Children turn a toy on with this thumb piece, which covers the knob of a bought slide switch. From the switch's mounting face, the knob is 3 mm square, ends 7 mm out and slides 3 mm sideways. The toy's shell lies in front of it: its inner face is 5.4 mm out, and outside it a finger recess about 6.5 mm high has its floor at 7 mm. The opening between them is 9.2 mm long, in the direction of travel, and 5.4 mm high. The cap goes onto the knob from the front of the switch before the shell is fitted over both. It must not come out when picked at with a fingernail, since a loose piece this small could be swallowed. Annual need is 200,000.

Safety comes first: the cap must be too big for the hole it shows through. It goes in from inside the shell, so I give it a flange 7.4 mm high behind a 5.4 mm opening. That overlaps by 1 mm above and below, and holds even if the cap loosens on its knob. The flange is 1.2 mm thick and runs 0.2 mm behind the shell.

The stem is 5.2 by 4.7 mm. With 3 mm of travel it needs 8.2 mm of the 9.2 mm opening, so the switch's own stops act and not the shell.

A pocket 2.96 mm square and 3 mm deep presses onto the knob. The top stands 3 mm above the recess's floor, and three small ribs across the travel give the thumb its grip.

It is moulded in blue ABS, which takes the light press fit. The gate is on the flange, where nobody sees it.

The model, in OpenSCAD:

```openscad
// Switch cap. x (along the travel) and y are from the knob's middle; z points outward, and the switch's mounting face is at z = 33.

$fn = 96;

FINE_DRAFT = 0.6;
SWITCH_FLOOR = 40;
RIB_DRAFT = 10;
eps = 0.01;

module rounded_rectangle(size, radius) {
    offset(r = radius)
        square([size.x - 2 * radius, size.y - 2 * radius], center = true);
}

// Full size at z = 0, drawn in by the draft toward the top; the corners are cones.
module rounded_prism(size, radius, height, draft) {
    hull()
        for (x = [-1, 1], y = [-1, 1])
            translate([x * (size.x / 2 - radius), y * (size.y / 2 - radius), 0])
                cylinder(h = height, r1 = radius, r2 = radius - height * tan(draft));
}

// Full size at z = 0, with its flanks carried on down by sink.
module rib(size, height, draft, sink = 0.1) {
    foot = [for (s = size) s + 2 * sink * tan(draft)];
    top = [for (s = size) s - 2 * height * tan(draft)];
    translate([0, 0, -sink])
        linear_extrude(height = height + sink, scale = [top.x / foot.x, top.y / foot.y])
            square(foot, center = true);
}

difference() {
    union() {
        translate([0, 0, SWITCH_FLOOR - 3])
            linear_extrude(height = 1.2)
                rounded_rectangle([6.4, 7.4], 0.8);
        translate([0, 0, SWITCH_FLOOR - 2])
            rounded_prism([5.2, 4.7], 0.9, 4.6, FINE_DRAFT);
        // grip ribs
        for (x = [-1.6, 0, 1.6])
            translate([x, 0, SWITCH_FLOOR + 2.6])
                rib([0.9, 3.6], 0.4, RIB_DRAFT);
    }
    translate([-1.48, -1.48, SWITCH_FLOOR - 3 - eps])
        cube([2.96, 2.96, 3 + eps]);
}
```
